One frame must hold battery and loudspeaker above the circuit board of a dashboard device and stop its two side keys. From the device's centre (y rearward, z up), the board's top is z 6, with parts up to z 9.2. It has 2.2 mm holes at (-21.2, -12.2) and (22.3, 9), and pins of 1.9 mm stand 2 mm above it at (21.2, -12.2) and (-22.3, 9). The cell measures 42 x 30 x 8 mm. The speaker, 20 mm across with a 16.2 mm basket, faces rearward at z 26, towards a 0.2 mm mesh and a foam ring behind it; the two meet at y 25.2, lean forward 14° and are bent to a radius of 39 mm. A film antenna, 15 x 6 mm, belongs above the cell. The keys' backs must stop at x ±25, y -4.5, z 6.8 under 50 N. A rubber boot, whose top runs from y -19 to -12, wants pressing down to z 9.4. Inside it reaches 85 °C; 20,000 are needed yearly.

All these jobs meet in one PC-ABS moulding, which saves brackets and bears 85 °C. Only the speaker's horn and seat need a slide.

A tray 1.5 mm thick lies at z 11, so it clears the board's parts by 1.8 mm. Low walls leave 0.5 mm round the cell, with gaps and notches for leads and sockets. Two of the four legs take screws from below; the other two fit over the pins.

Ribs under the tray stop each key on both sides of its switch. Each takes 25 N at a lever of 4.2 mm, and its section of 1.1 x 4.5 mm sees 28 MPa. Two more ribs press the boot.

The speaker sits in a 20.3 mm pocket against a bulkhead, and the horn's lip is curved and leans to meet the mesh. A mast up to z 36 lifts the antenna clear of the cell, and a slit in the tray's edge grips its lead.

CAD program (CadQuery, mm):

```python
"""Carrier."""

import math
import cadquery as cq

DRAFT, RIB_DRAFT, ROOT_R = 1, 0.6, 0.4
FLEX_X = 11.1
BOARD_Z = 5
BOARD_T = 1
BOARD_TOP = BOARD_Z + BOARD_T
BOARD_SCREWS = [(-21.2, -12.2), (22.3, 9)]
BOARD_PINS = [(-x, y) for x, y in BOARD_SCREWS]
PIN_HOLE = 2
WIRE_Y = 2.9
KEY_Y, KEY_Z = -4.5, 6.8
KEY_SEAT = 27.9
KEY_FLOAT = 0.3
FLANGE_W = 8.6
FLANGE_T = 2.1
KEY_LEAD_IN = 0.7
SWITCH_TRAVEL = 0.25
KEY_PRELOAD = 0.15  # at rest the switch's plunger holds the sprung key this much further out than KEY_BACK
KEY_OVER = 0.45  # what a rubber buffer between key and switch gives at the stop; 0.1 of it comes before the click
KEY_BACK = KEY_SEAT - KEY_FLOAT - FLANGE_T
KEY_STROKE = SWITCH_TRAVEL + KEY_OVER - KEY_PRELOAD
STOP_DRAFT = 0.05  # what the stop ribs lose on their way down to the key's middle
KEY_STOP = KEY_BACK - KEY_STROKE + STOP_DRAFT
BOOT_W = 7.2
BOOT_H = 4
BOOT_REAR = -12
BOOT_SQUEEZE = 0.6
BOSS_D = 4
PILOT_D = 1.6
PILOT_DEPTH = 5.4
CELL_W = 30
CELL_L = 42
CELL_Y = 2.45
CELL_ROOM = 0.5
TRAY_Z, TRAY_T, TRAY_RIM, RIB_T = 11, 1.5, 5.5, 1
TRAY_TOP = TRAY_Z + TRAY_T
BAY_X, BAY_FRONT, BAY_REAR = CELL_L / 2 + CELL_ROOM, CELL_Y - CELL_W / 2 - CELL_ROOM, CELL_Y + CELL_W / 2 + CELL_ROOM
BAY_WALL_L, BAY_WALLS, TRAY_MARGIN = 6.5, [(1, -5.5), (1, 9.5), (-1, 9.5)], 0.6
FRONT_WALL_X, FRONT_WALL_L, TRAY_NOSE_Y = -7, 18, -16.6
FLEX_NOTCH_W, PLUG_NOTCH_W, PLUG_NOTCH_X = 15, 5.4, 20.5
MAST_Y, MAST_L, MAST_TOP = -3.9, 16, 36
STOP_RIB_L, STOP_RIB_PITCH, BOOT_RIB_L, BOOT_RIB_PITCH = 4.5, 6.6, 3.6, 4.8
SPEAKER_RIM_H = 0.5
SPEAKER_Y, SPEAKER_Z = 21.8, 26
SPEAKER_SEAT = SPEAKER_Y - 2 * SPEAKER_RIM_H
POCKET_D, HORN_D, BASKET_HOLE = 20.3, 23.6, 16.8
HORN_Y, HORN_LEAN, HORN_BEND = 25.2, 14, 39  # the horn's lip follows the shell: its middle, lean and radius
HORN = cq.Plane(cq.Location((0, HORN_Y, SPEAKER_Z), (HORN_LEAN, 0, 0)))  # y points out of the horn
MESH_T = 0.2
BULKHEAD = cq.Plane(cq.Location((0, SPEAKER_SEAT - TRAY_T - 0.2, TRAY_TOP), (90 - RIB_DRAFT, 0, 0)))  # its front face
COAX_D = 0.8
COAX_Y = 5.2


def level(z, x=0, y=0):
    """A horizontal workplane at height z."""
    return cq.Workplane("XY", origin=(x, y, z))


def rear(y, z):
    """A workplane that looks to the rear."""
    return cq.Workplane(cq.Plane((0, y, z), (-1, 0, 0), (0, 1, 0)))


def pilot(d, depth):
    """A cored hole with draft and a lead-in, d across halfway along the screw's grip."""
    radius = lambda z: d / 2 + (PILOT_DEPTH / 2 - z) * math.tan(math.radians(RIB_DRAFT))
    return (
        cq.Workplane("XZ")
        .polyline([(0, 0), (d / 2 + 0.3, 0), (radius(0.3), 0.3), (radius(depth), depth), (0, depth)])
        .close()
        .revolve(360, (0, 0, 0), (0, 1, 0))
    )


def roots(part, z):
    """The edges where ribs and posts stand on the flat face at height z."""
    faces = part.faces("|Z").filter(lambda face: abs(face.Center().z - z) < 0.001).vals()
    floor = max(faces, key=lambda face: face.Area())
    return [edge for wire in floor.innerWires() for edge in wire.Edges()]


side_x, front_y = BAY_X + TRAY_T + TRAY_MARGIN, BAY_FRONT - TRAY_T - TRAY_MARGIN
ear, (leg_x, leg_y), nose = FLANGE_W / 2, BOARD_SCREWS[1], BOOT_W / 2
leg_out = leg_x + BOSS_D / 2 + TRAY_MARGIN
sill, bulkhead = HORN_D / 2 + 0.8, SPEAKER_SEAT - TRAY_T

half = [(nose, TRAY_NOSE_Y), (nose, front_y), (side_x + 0.2, front_y), (side_x + 0.2, KEY_Y - ear - 0.5),
        (KEY_STOP, KEY_Y - ear), (KEY_STOP, KEY_Y + ear), (side_x, KEY_Y + ear), (side_x, leg_y - 2.8), (leg_out, leg_y - 1.6),
        (leg_out, leg_y + 2.5), (BAY_X - 0.5, BAY_REAR - CELL_ROOM), (sill + 0.5, BAY_REAR - CELL_ROOM), (sill + 0.5, SPEAKER_SEAT)]
carrier = level(TRAY_Z).polyline(half + [(-x, y) for x, y in reversed(half)]).close().extrude(TRAY_T)
# leaves the flex socket's latch open from above
carrier = carrier.cut(
    level(TRAY_Z, FLEX_X, BAY_FRONT + CELL_ROOM - FLEX_NOTCH_W / 2).rect(FLEX_NOTCH_W, FLEX_NOTCH_W).extrude(TRAY_T)
)
# and the cell's socket and plug
carrier = carrier.cut(
    level(TRAY_Z, side_x, WIRE_Y).rect(2 * (side_x - PLUG_NOTCH_X), PLUG_NOTCH_W).extrude(TRAY_T)
    if False else
    level(TRAY_Z, PLUG_NOTCH_X + (side_x - PLUG_NOTCH_X), WIRE_Y)
    .rect(2 * (side_x - PLUG_NOTCH_X), PLUG_NOTCH_W)
    .extrude(TRAY_T)
)
carrier = (
    carrier.edges("|Z")
    .filter(lambda e: abs(e.Center().y - KEY_Y - ear) > 0.5 or abs(e.Center().x) > KEY_STOP - 0.1)
    .fillet(ROOT_R)
)
# slit that grips the antenna's lead
carrier = carrier.cut(level(TRAY_Z, -side_x, COAX_Y).slot2D(2 * (side_x - BAY_X), COAX_D).extrude(TRAY_T))

# the ears' upper edges lead the keys past them
carrier = carrier.cut(
    cq.Workplane("XZ")
    .pushPoints([(side * KEY_STOP, TRAY_TOP) for side in (-1, 1)])
    .polygon(4, 2 * KEY_LEAD_IN)
    .extrude(-KEY_Y + ear + 1)
)

# the cell's bay, open for the leads and the flex
carrier = carrier.union(
    level(TRAY_TOP)
    .pushPoints([(side * (BAY_X + TRAY_T / 2), y) for side, y in BAY_WALLS])
    .rect(TRAY_T, BAY_WALL_L)
    .pushPoints([(FRONT_WALL_X, BAY_FRONT - TRAY_T / 2)])
    .rect(FRONT_WALL_L, TRAY_T)
    .pushPoints([(side * (sill - 3), (BAY_REAR + bulkhead) / 2 + 0.25) for side in (-1, 1)])
    .rect(2 * RIB_T, bulkhead - BAY_REAR + 0.5)
    .extrude(TRAY_RIM, taper=DRAFT)
)

# mast that lifts the antenna above the cell
carrier = carrier.union(
    level(TRAY_TOP, -BAY_X - TRAY_T / 2, MAST_Y).rect(TRAY_T, MAST_L).extrude(MAST_TOP - TRAY_TOP, taper=RIB_DRAFT)
)

# bulkhead that the speaker's rim rests on
wall = (
    rear(SPEAKER_SEAT, SPEAKER_Z)
    .polyline([(-sill, TRAY_TOP - SPEAKER_Z), (sill, TRAY_TOP - SPEAKER_Z), (HORN_D / 2, 1), (-HORN_D / 2, 1)])
    .close()
    .extrude(-2 * TRAY_T)
    .union(rear(SPEAKER_SEAT, SPEAKER_Z).circle(HORN_D / 2 + 0.1).extrude(-2 * TRAY_T))
    .cut(cq.Workplane(BULKHEAD).rect(4 * HORN_D, 4 * HORN_D).extrude(2 * TRAY_T))
)
carrier = carrier.union(wall)

# horn from the speaker to the grille
horn = (
    rear(SPEAKER_SEAT, SPEAKER_Z)
    .circle(HORN_D / 2)
    .extrude(10, taper=DRAFT)
    .cut(rear(SPEAKER_SEAT, SPEAKER_Z).circle(POCKET_D / 2).extrude(10, taper=-DRAFT))
    .intersect(cq.Workplane(HORN).center(0, -HORN_BEND).circle(HORN_BEND - MESH_T).extrude(HORN_D, both=True))
)
carrier = carrier.union(horn)
carrier = carrier.cut(rear(SPEAKER_SEAT, SPEAKER_Z).circle(BASKET_HOLE / 2).extrude(-TRAY_T - 0.3))

# four legs
carrier = carrier.union(
    level(BOARD_TOP)
    .pushPoints(BOARD_SCREWS + BOARD_PINS)
    .circle(BOSS_D / 2)
    .extrude(TRAY_Z - BOARD_TOP, taper=-DRAFT)
)
for spots, d in ((BOARD_SCREWS, PILOT_D), (BOARD_PINS, PIN_HOLE)):
    for x, y in spots:
        carrier = carrier.cut(pilot(d, PILOT_DEPTH).translate((x, y, BOARD_TOP)))

# ribs that stop the keys, on both sides of each switch
carrier = carrier.union(
    level(TRAY_Z, 0, KEY_Y)
    .rarray(2 * KEY_STOP - STOP_RIB_L, STOP_RIB_PITCH, 2, 2)
    .rect(STOP_RIB_L, RIB_T + 0.1)
    .extrude(KEY_Z - TRAY_Z, taper=RIB_DRAFT)
)

# ribs that press the boot onto the board
carrier = carrier.union(
    level(TRAY_Z, 0, BOOT_REAR - BOOT_RIB_L / 2 - ROOT_R)
    .rarray(BOOT_RIB_PITCH, 1, 2, 1)
    .rect(RIB_T + 0.1, BOOT_RIB_L)
    .extrude(BOARD_TOP + BOOT_H - BOOT_SQUEEZE - TRAY_Z, taper=DRAFT)
)

result = carrier.newObject(roots(carrier, TRAY_Z) + roots(carrier, TRAY_TOP)).fillet(ROOT_R)
```
